A robot's head turns on a slewing ring. Inside it, a servo must stand still on the ring's inner race, its shaft on the axis. Design the part between them. x is sideways, y to the rear.

- Inner race: bore 50, outside 80, flat top. Four M4 screws clamp part and race to the neck at (±27.7, ±11.5).
- Servo: 28.5 wide, from y = −35 to 11. M3 threads, 6 deep, in its base at (±10, −19) and (±10, 5).
- Five 3 mm leads rise through the bore just behind the servo.
- The head's frame turns round the part in a bore of radius 39. A tooth in it, reaching in to radius 29 and spanning 7° to each side of straight behind, must be stopped after 48° either way.
- The frame and its tooth lie from 1 to 3.5 above the race's top.
- Someone may twist the head against a stop with 10 N m.
- 1,000 a year.

Everything happens in one plane, so a flat plate can hold the servo and stop the head too. I cut it by laser from 3 mm 5052-H32 and tumble it, since leads pass its edges.

It is a disc of radius 36, which leaves 3 mm to the turning frame. The rear is cut away as a sector, 55° to each side: 48° of travel plus half the tooth. The leads rise through this opening, which starts level with the servo's back.

The sector's flanks are the stops. The tooth meets them between radii 29 and 36, so 10 N m gives 10 / 0.0325 = 308 N. On 7 × 2 mm of contact that is 22 MPa, low for this alloy.

The servo's screws enter from below, with their heads inside the race's bore. The four 4.5 mm holes share the race's clamping screws, so the plate needs no others.

The part in FreeCAD (millimetres):

```python
"""Servo plate. It stands still on the slewing ring. The leads rise through its open rear, whose flanks stop the head frame's tooth."""

import math
import FreeCAD as App
import Part
from FreeCAD import Vector

SIDES = (1, -1)
CLEAR = {3: 3.4, 4: 4.5, 5: 5.5, 6: 6.6, 8: 9}  # clearance holes by screw


def pairs(*points):
    """Each point and its twin across x = 0."""
    return [(side * x, *rest) for x, *rest in points for side in SIDES]


def square(x, y, across, along):
    return pairs((across / 2, y - along / 2), (across / 2, y + along / 2)) if not x else [(x + u, v) for u, v in square(0, y, across, along)]


def round_base(radius, angles):
    """Places on a circle round the ring's axis, by their angle from straight ahead."""
    return [(radius * math.sin(math.radians(a)), -radius * math.cos(math.radians(a))) for a in angles]


NECK_SCREW_R = 30
NECK_SCREWS = round_base(NECK_SCREW_R, (67.5, -67.5, 112.5, -112.5))
NECK_STOP = 48
SERVO_END = 11.25
SERVO_SCREWS = square(0, -7, 20, 24)
SERVO_PLATE_R = 36
SERVO_PLATE_T = 3
STOP_TOOTH = 7


def hole_pattern(thickness, *groups):
    """Round holes through a plate: (diameter, places), ... A hole at a screw's own diameter is tapped."""
    return [Part.makeCylinder(d / 2, thickness + 2, Vector(x, y, -1)) for d, places in groups for x, y in places]


def open_disc(radius, half_angle, start):
    """A disc without what lies within that angle of straight behind, from y = start on."""
    a = math.radians(half_angle)
    rim_right, rim_left = [Vector(side * radius * math.sin(a), radius * math.cos(a), 0) for side in SIDES]
    inner_right, inner_left = [Vector(side * start * math.tan(a), start, 0) for side in SIDES]
    edges = [
        Part.Arc(rim_right, Vector(0, -radius, 0), rim_left).toShape(),
        Part.LineSegment(rim_left, inner_left).toShape(),
        Part.LineSegment(inner_left, inner_right).toShape(),
        Part.LineSegment(inner_right, rim_right).toShape(),
    ]
    return Part.Face(Part.Wire(edges))


plate = open_disc(SERVO_PLATE_R, NECK_STOP + STOP_TOOTH, SERVO_END).extrude(Vector(0, 0, SERVO_PLATE_T))
plate = plate.cut(hole_pattern(SERVO_PLATE_T, (CLEAR[4], NECK_SCREWS), (CLEAR[3], SERVO_SCREWS)))

result = plate
Part.show(result)
```
